- Floor, front and rear of the control box under a desktop robot arm; holds all electrics, cooled by one fan. 200 a year.
- Datum: arm's turning axis; x across, y rearward, z up from the bench.
- Floor underside z 10: feet M4, 284×263 about (0,17.5); supply M4, 150×50 about (−38,−16); six drivers M3, x −122+28k, y 48/136; relay M3 (122,−30/14); board M3, 90×76 about (92,101); earth studs M4 (88,18), (88,−22).
- Front face y −122.5, behind a glued 1.5 mm front panel, (x,z): screen 165×100 at (−61,77), M3 175×90; 22.3 buttons (86,102), (51,49), (116,49).
- Rear face y 161: inlet 27.5×47.5 (118,92), M3 ±20; socket 29 (0,92), M3 31 square; USB 13×12 (58,96), M3 ±14; valve 12.2 (58,62); fan 60 (−85,92), M3 50 square.
- Cover: inside 312 wide, top z 136.5; M3 (−149/0/149,−113.5), (±149,152); sides z 22, y −90/19/128.
- Load: 9 kg arm on cover, tipping 15 N m.

Wiring needs hands in from both sides, so the tray is one sheet bent up at front and rear, and the cover closes the open sides. It is 1.2 mm DC01, laser-cut, bent and powder coated, with the earth points masked.

Lips 18 mm deep turn inward at the top and carry the cover. Skirts 20 mm high take its side screws; a 2 mm relief at each end keeps their bends from tearing the floor. The tray is 311.4 mm wide, which leaves 0.3 mm a side, and small notches in the lips clear the cover's bends.

The sheet would hold only 1.2 / 0.7 = 1.7 threads of M4, so most screw holes suit clinch nuts: 4.2 mm for M3, 5.4 mm for M4. Round holes stay sharp for them; other cut edges are broken by 0.2 mm. The screen's four holes, for clinch standoffs, lie only 4.5 mm from the edge of its opening, where such standoffs usually need 6 mm. The glass stands in the opening with 0.5 mm a side, so even an opening without play would leave only 5 mm. The standoffs are therefore pressed in with a steel block wedged between the opening's sides, which keeps the edge from bulging toward the glass.

Thirty-two floor slots, 4 mm wide, open about 4,900 mm² against 1,270 mm² in the fan's grille, so the floor does not throttle the air.

The part in FreeCAD (millimetres):

```python
"""Box tray."""

import FreeCAD as App
import Part
from FreeCAD import Vector

X, Y, Z = Vector(1, 0, 0), Vector(0, 1, 0), Vector(0, 0, 1)
BOTH = (-1, 1)


def corners_of(wide, high, centre=(0, 0)):
    return [(centre[0] + i * wide / 2, centre[1] + j * high / 2) for i in BOTH for j in BOTH]


def at_y(y, spots):
    return [Vector(x, y, z) for x, z in spots]


def at_z(z, spots):
    return [Vector(x, y, z) for x, y in spots]


CLEARANCE = {3: 3.4, 4: 4.5}
CLINCH = {3: (4.2, 6.3, 1.5), 4: (5.4, 7.9, 2)}  # shank, body, height

BOX_WIDE, BOX_FRONT, BOX_REAR, BOX_FLOOR, BOX_TOP = 315, -124, 161, 10, 138
SHEET, COVER_SHEET, PANEL, LIP, SKIRT, COVER_PLAY = 1.2, 1.5, 1.5, 18, 20, 0.3
TRAY_HALF, TRAY_FRONT, TRAY_TOP, DECK = BOX_WIDE / 2 - COVER_SHEET - COVER_PLAY, BOX_FRONT + PANEL, BOX_TOP - COVER_SHEET, BOX_FLOOR + SHEET
SKIRT_ENDS, RELIEF, LIP_NOTCH = (-100, 138), (2, 4), (1.3, 4)
EDGE_BREAK = 0.2  # on the cut edges of tray, cover and panel
SCREEN_AT = (-61, 77)
SCREEN_GLASS = (165, 100)
STOP_AT, RESET_AT, START_AT, BUTTON_HOLE = (86, 102), (51, 49), (116, 49), 22.3  # IEC 60947-5-1 hole for 22 mm buttons
SCREEN_POSTS = corners_of(175, 90, SCREEN_AT)  # close to the opening's edge, which a block backs while the standoffs are pressed in
BOX_FEET = corners_of(284, 263, (0, 17.5))  # for bolting down, longer screws go through bench and feet into the same nuts
SUPPLY_AT = (-38, -16)
SUPPLY_HOLES = corners_of(150, 50, SUPPLY_AT)
DRIVERS_AT = [(-122 + 28 * k, 92) for k in range(6)]
BOARD_AT = (92, 101)
BOARD_HOLES = corners_of(90, 76, BOARD_AT)
RELAY_AT = (122, -8)
EARTH_AT = (88, 18)
BOND_AT = (88, -22)
VALVE_AT = (58, 62)
VALVE_HOLE = 12.2
INLET_AT, INLET_CUT, SOCKET_AT, SOCKET_HOLE, USB_AT, USB_CUT, BOX_FAN_AT = (118, 92), (27.5, 47.5), (0, 92), 29, (58, 96), (13, 12), (-85, 92)  # IEC 60320 C14 inlet
FLOOR_VENTS, FRONT_VENTS = [(84 + 8 * k, -66) for k in range(7)], [(-124 + 8 * k, -96) for k in range(25)]  # the front row feeds the supply with air
COVER_TOP_SCREWS = [Vector(x, y, TRAY_TOP - SHEET) for xs, y in (((-149, 0, 149), TRAY_FRONT + 9), ((-149, 149), BOX_REAR - 9)) for x in xs]  # all clear of the arm's base plate, which stands over the cover
COVER_SIDE_SCREWS = [[Vector(s * (TRAY_HALF - SHEET), y, BOX_FLOOR + 12) for y in (-90, 19, 128)] for s in BOTH]
DRIVER_SCREWS = [(x, y + s * 44) for x, y in DRIVERS_AT for s in BOTH]
RELAY_SCREWS = [(RELAY_AT[0], RELAY_AT[1] + s * 22) for s in BOTH]
INLET_SCREWS = [(INLET_AT[0] + s * 20, INLET_AT[1]) for s in BOTH]
SOCKET_SCREWS = corners_of(31, 31, SOCKET_AT)
USB_SCREWS = [(USB_AT[0] + s * 14, USB_AT[1]) for s in BOTH]
BOX_FAN_SCREWS = corners_of(50, 50, BOX_FAN_AT)


def block(xs, ys, zs):
    return Part.makeBox(*(abs(b - a) for a, b in (xs, ys, zs)), Vector(min(xs), min(ys), min(zs)))


def rods(d, long, way, points):
    return [Part.makeCylinder(d / 2, long, p, way) for p in points]


def across(face, y0, y1):
    """Extrudes a front view, drawn in x and z, from y0 to y1."""
    return face.translated(Y * y0).extrude(Y * (y1 - y0))


def outline(points, u=X, v=Z):
    """A polygon with square corners, drawn along u and v; a third number on a point rounds that corner."""
    corners = [u * p[0] + v * p[1] for p in points]
    bends = []
    for k, p in enumerate(points):
        corner = corners[k]
        r = p[2] if len(p) > 2 else 0
        back = (corners[k - 1] - corner).normalize()
        ahead = (corners[(k + 1) % len(corners)] - corner).normalize()
        middle = corner + (back + ahead) * (r * (1 - 0.5 ** 0.5))
        bends.append((r, corner + back * r, middle, corner + ahead * r))
    edges = []
    for k, (r, start, middle, end) in enumerate(bends):
        edges.append(Part.LineSegment(bends[k - 1][3], start).toShape())
        if r:
            edges.append(Part.Arc(start, middle, end).toShape())
    return Part.Face(Part.Wire(edges))


def window(at, size, r):
    (x, z), w, h = at, size[0] / 2, size[1] / 2
    return outline([(x - w, z - h, r), (x + w, z - h, r), (x + w, z + h, r), (x - w, z + h, r)])


def slots(long, wide, points, along, aside):
    faces = []
    reach, side, tip = along * ((long - wide) / 2), aside * (wide / 2), along * (long / 2)
    for p in points:
        a, b, c, d = p - reach - side, p + reach - side, p + reach + side, p - reach + side
        faces.append(Part.Face(Part.Wire([
            Part.LineSegment(a, b).toShape(),
            Part.Arc(b, p + tip, c).toShape(),
            Part.LineSegment(c, d).toShape(),
            Part.Arc(d, p - tip, a).toShape(),
        ])))
    return faces


def rounds(d, points, axis):
    return [Part.Face(Part.Wire([Part.makeCircle(d / 2, p, axis)])) for p in points]


def tray_floor_holes():
    holes = []
    for spots, d in ((BOX_FEET, CLINCH[4][0]), (SUPPLY_HOLES, CLEARANCE[4]), (DRIVER_SCREWS, CLINCH[3][0]), (RELAY_SCREWS, CLINCH[3][0]), (BOARD_HOLES, CLINCH[3][0])):
        holes += rounds(d, at_z(BOX_FLOOR, spots), Z)
    holes += rounds(4, at_z(BOX_FLOOR, [EARTH_AT, BOND_AT]), Z)
    holes += slots(50, 4, at_z(BOX_FLOOR, FLOOR_VENTS), Y, X)
    holes += slots(36, 4, at_z(BOX_FLOOR, FRONT_VENTS), Y, X)
    return holes


def tray_front_holes():
    holes = [window(SCREEN_AT, (SCREEN_GLASS[0] + 1, SCREEN_GLASS[1] + 1), 0.6)]
    holes += rounds(CLINCH[3][0], at_y(0, SCREEN_POSTS), Y)
    holes += rounds(BUTTON_HOLE, at_y(0, [STOP_AT, RESET_AT, START_AT]), Y)
    return holes


def tray_rear_holes():
    holes = [window(at, size, 1) for at, size in ((INLET_AT, INLET_CUT), (USB_AT, USB_CUT))]
    holes += rounds(SOCKET_HOLE, at_y(0, [SOCKET_AT]), Y)
    holes += rounds(VALVE_HOLE, at_y(0, [VALVE_AT]), Y)
    holes += rounds(CLINCH[3][0], at_y(0, INLET_SCREWS + SOCKET_SCREWS + BOX_FAN_SCREWS), Y)
    holes += rounds(CLEARANCE[3], at_y(0, USB_SCREWS), Y)
    for k, long in enumerate((34, 46, 54, 56, 54, 46, 34)):  # the fan's grille
        holes += slots(long, 4, at_y(0, [(BOX_FAN_AT[0], BOX_FAN_AT[1] + 7 * (k - 3))]), X, Z)
    return holes


def break_edges(sheet, thickness):
    """Breaks the outline and the cut-outs on both faces. Round holes keep their sharp edge, which clinch nuts need."""
    def through(e):
        return abs(e.Length - thickness) < 0.001

    cut_faces = [face for face in sheet.Faces if any(through(e) for e in face.Edges)]
    return sheet.makeChamfer(EDGE_BREAK, [e for face in cut_faces for e in face.Edges if not through(e) and len(e.Vertexes) > 1])


t, front, rear = SHEET, TRAY_FRONT, BOX_REAR
section = outline([(front + LIP, TRAY_TOP), (front, TRAY_TOP, 2 * t), (front, BOX_FLOOR, 2 * t), (rear, BOX_FLOOR, 2 * t), (rear, TRAY_TOP, 2 * t), (rear - LIP, TRAY_TOP),
                   (rear - LIP, TRAY_TOP - t), (rear - t, TRAY_TOP - t, t), (rear - t, DECK, t), (front + t, DECK, t), (front + t, TRAY_TOP - t, t), (front + LIP, TRAY_TOP - t)], Y, Z)
tray = section.translated(X * -TRAY_HALF).extrude(X * (2 * TRAY_HALF))
for s in BOTH:  # skirts, with a relief at each end
    tray = tray.cut(block((s * (TRAY_HALF - RELIEF[1]), s * TRAY_HALF), (SKIRT_ENDS[0] - RELIEF[0], SKIRT_ENDS[1] + RELIEF[0]), (BOX_FLOOR, DECK)))
    skirt = [(RELIEF[1], BOX_FLOOR), (0, BOX_FLOOR, 2 * t), (0, BOX_FLOOR + SKIRT), (t, BOX_FLOOR + SKIRT), (t, DECK, t), (RELIEF[1], DECK)]
    tray = tray.fuse(across(outline([(s * (TRAY_HALF - p[0]), *p[1:]) for p in skirt]), *SKIRT_ENDS))
tray = tray.removeSplitter()

cuts = []
for s, points in zip(BOTH, COVER_SIDE_SCREWS):
    cuts += rods(CLINCH[3][0], t, X * s, points)
    cuts.append(block((s * (TRAY_HALF - LIP_NOTCH[0]), s * TRAY_HALF), (front, rear), (TRAY_TOP - LIP_NOTCH[1], TRAY_TOP)))  # clears the cover's bend
cuts += rods(CLINCH[3][0], t, Z, COVER_TOP_SCREWS)
cuts += [hole.extrude(Z * t) for hole in tray_floor_holes()]
cuts += [across(hole, front, front + t) for hole in tray_front_holes()]
cuts += [across(hole, rear, rear - t) for hole in tray_rear_holes()]
tray = tray.cut(cuts)

result = break_edges(tray.Solids[0], t)
Part.show(result)
```
